This part joins a wheel's fixed axle to the lower end of a square leg tube, and lets a motor's wires turn from the axle up into the tube. Eight are needed a year.

Datum: the axle's axis and the tube's centre plane.

- Tube: 20 mm square with 1.5 mm walls, glued in. It comes from above and ends 14 mm below the axis. Its walls have a 6 mm hole inboard for the bolt and a 13 mm hole outboard for the wires.
- Axle: a flange 27.9 mm across and 4 mm thick, glued in. Its inner face is 12 mm outboard.
- Wires: a 12.5 mm way through the axle, centred 2.5 mm above the axis. Their plugs must be reachable from below while they are threaded.
- A 3 mm dowel, 6.5 mm below the axis, stands 1.5 mm out of the axle's inner face and sets its angle.
- An M4 bolt on the axis, in a 5 mm liner, clamps the axle with 560 N. Its 12 mm washer bears 13.5 mm inboard.
- The turning wheel hub begins 17 mm outboard.
- Bending at the axle: up to 6.4 N m.

Sockets, a wire way and a bolt seat meet at right angles here, which suits one PA12 powder print. Only the axle's seat needs accuracy, since it sets the wheel's angle, so it alone is bored afterwards, at 28 mm.

The block is 34 mm square and 36 mm deep, ending 1 mm short of the hub. The tube's socket is 20.3 mm, for a glue line of 0.15 mm, and has side walls of nearly 7 mm. It grips 31 mm of tube and stops at the tube's end. Below that a 17 mm opening stays free, so fingers can catch the wires' plugs and turn them up the tube.

The broad axle seat lets the bolt help the glue. 560 N at the flange's 14 mm radius resists tipping up to 7.8 N m, more than the 6.4 that can come. But the bolt alone keeps the joint shut only up to 560 × 14 / 4 = 2.0 N m; beyond that, one side would gape. So the glue under the flange is needed: at 6.4 N m it is pulled at the rim with 6400 / 2155 - 560 / 616 = 2.1 MPa, which epoxy can hold on roughened nylon. Under the washer the nylon sees about 560 / 89 = 6 MPa.

CAD program (build123d, mm):

```python
"""Axle block. A socket on the tube's lower end, open below so that the phase wires can be caught and turned up the tube, with the bored seat of the axle; its origin is on the axle's axis, on the block's inboard face, 20 mm inboard of the tube's centre plane; y is up, z outboard."""

from build123d import *

LEG = 168  # down the leg, from the hip's axis to the axle
PLATE = 2
CLEAR = 3.2
LEAD_IN = 0.4
INNER_Z, BLOCK_T = 96, 10
OUTER_Z = INNER_Z + PLATE + BLOCK_T
TUBE, TUBE_WALL, TUBE_R, TUBE_FROM, TUBE_L = 20, 1.5, 2, 62, 120
TUBE_Z = OUTER_Z - TUBE / 2
GLUE_GAP = 0.15
FOOT_BLOCK, FOOT_BLOCK_Z, BOLT_SEAT = 34, (78, 114), 84.5
SPIGOT_D = 28
SPIGOT_L = 4
DOWEL_AT = (0, -6.5)
WASHER_D = 12
BOLT_WAY_D = 5.5
WAY_D, WAY_AT = 12.5, (0, 2.5)  # one way through the axle, for the bolt and for the wires with their plugs on
DOWN = (Align.CENTER, Align.CENTER, Align.MAX)


def holes(points, diameter):
    with Locations(*points):
        Circle(diameter / 2, mode=Mode.SUBTRACT)


def bore(places, diameter, depth, lead_in=0):
    """Holes that enter along each place's -z, with a chamfer at the mouth."""
    with Locations(*places):
        Cylinder(diameter / 2, depth, align=DOWN, mode=Mode.SUBTRACT)
        if lead_in:
            Cone(diameter / 2, diameter / 2 + lead_in, lead_in, align=DOWN, mode=Mode.SUBTRACT)


def facing(point, way):
    """A place at the point whose z axis points the given way."""
    return Plane(origin=point, z_dir=way).location


start, end = FOOT_BLOCK_Z
socket = TUBE + 2 * GLUE_GAP
with BuildPart() as block:
    with BuildSketch():
        RectangleRounded(FOOT_BLOCK, FOOT_BLOCK, 1.5)
        holes([(0, 0)], BOLT_WAY_D)
    extrude(amount=end - start)
    mouth = Plane(origin=(0, FOOT_BLOCK / 2, TUBE_Z - start), x_dir=(1, 0, 0), z_dir=(0, -1, 0))
    with BuildSketch(mouth):
        RectangleRounded(socket, socket, TUBE_R)
    extrude(amount=FOOT_BLOCK / 2 + TUBE_FROM + TUBE_L - LEG, mode=Mode.SUBTRACT)
    chamfer(block.faces().sort_by(Axis.Y)[-1].inner_wires()[0].edges(), 0.6)
    with BuildSketch(mouth):
        RectangleRounded(TUBE - 2 * TUBE_WALL, TUBE - 2 * TUBE_WALL, TUBE_R)
    extrude(amount=FOOT_BLOCK, mode=Mode.SUBTRACT)
    bore([facing((0, 0, 0), (0, 0, -1))], WASHER_D + 0.6, BOLT_SEAT - start)
    bore([Pos(0, 0, end - start)], SPIGOT_D, SPIGOT_L, LEAD_IN)
    bore([Pos(*WAY_AT, end - start)], WAY_D, end - TUBE_Z)
    bore([Pos(*DOWEL_AT, end - start)], CLEAR, end - TUBE_Z)

result = block.part
```
